- A tugger's sheet-steel lid spans the full width of the body. Three of these carry it when somebody steps on top.
- Load: one foot, 1,000 N, in the middle of the span.
- Datum: underside of the lid's flat top, on the centreline.
- Lid: 1.5 mm sheet. The flat is 249 mm to each side, then bevels drop 36 mm over the next 84 mm.
- Support: the upper edges of the two side walls, 45.5 mm below the datum. The walls are 3 mm thick, with outer faces 330 mm from the centreline.
- The lid lifts off for service, so the part goes with the lid and only rests on the walls.
- Cables run just below the level of the wall tops.
- 600 a year.

The foot's load should go straight to the walls, not through the bevels. So the rib is a beam 660 mm long that stands on both walls and uses all of the 45.5 mm above them.

It is an angle of 2.28 mm DC01, laser cut and bent once. The 42 mm flange lies under the lid's flat for 480 mm and is spot welded there. The web runs on under the bevels, about 2 mm clear of them, and tapers to 8 mm at its tips.

The bending moment is 1,000 × 657 / 4 = 164 N m. The angle's section modulus is about 1,230 mm³, so the web's lower edge sees some 135 MPa before the lid's skin helps. The rib sags about 0.7 mm.

CAD program (OpenSCAD, mm):

```openscad
// Lid rib.

$fn = 96;

THIN = 1.52;
HALF = 330;
WALL_TOP = 339;
LID_Z = 386;
RIB_W = 42;
RIB_L = 480;
RIB_T = 2.28;
RIB_KNEE = 260;

width = RIB_W;
t = RIB_T;
deep = LID_Z - THIN - WALL_TOP;
tip = 8;

half = [
    [RIB_L / 2, 0],
    [RIB_L / 2, -3 * t],
    [RIB_KNEE, -3 * t],
    [HALF, tip - deep],
    [HALF, -deep]
];

function arc(c, r, from, to, n = $fn / 4) =
    [for (i = [0:n]) let (a = from + (to - from) * i / n) c + r * [cos(a), sin(a)]];

// The section of a bent sheet: a flange on top and a web down, with inside radius r.
module folded(width, deep, t, r) {
    bend = [r + t, -r - t];
    polygon(concat(
        [[width, -t], [width, 0]],
        arc(bend, r + t, 90, 180),
        [[0, -deep], [t, -deep]],
        arc(bend, r, 180, 90)
    ));
}

module outline() {
    polygon(concat(half, [for (i = [len(half) - 1:-1:0]) [-half[i][0], half[i][1]]]));
}

intersection() {
    rotate([90, 0, 0])
        linear_extrude(2 * HALF, center = true)
            folded(width, deep, t, t);
    rotate([90, 0, 90])
        linear_extrude(width)
            outline();
}
```
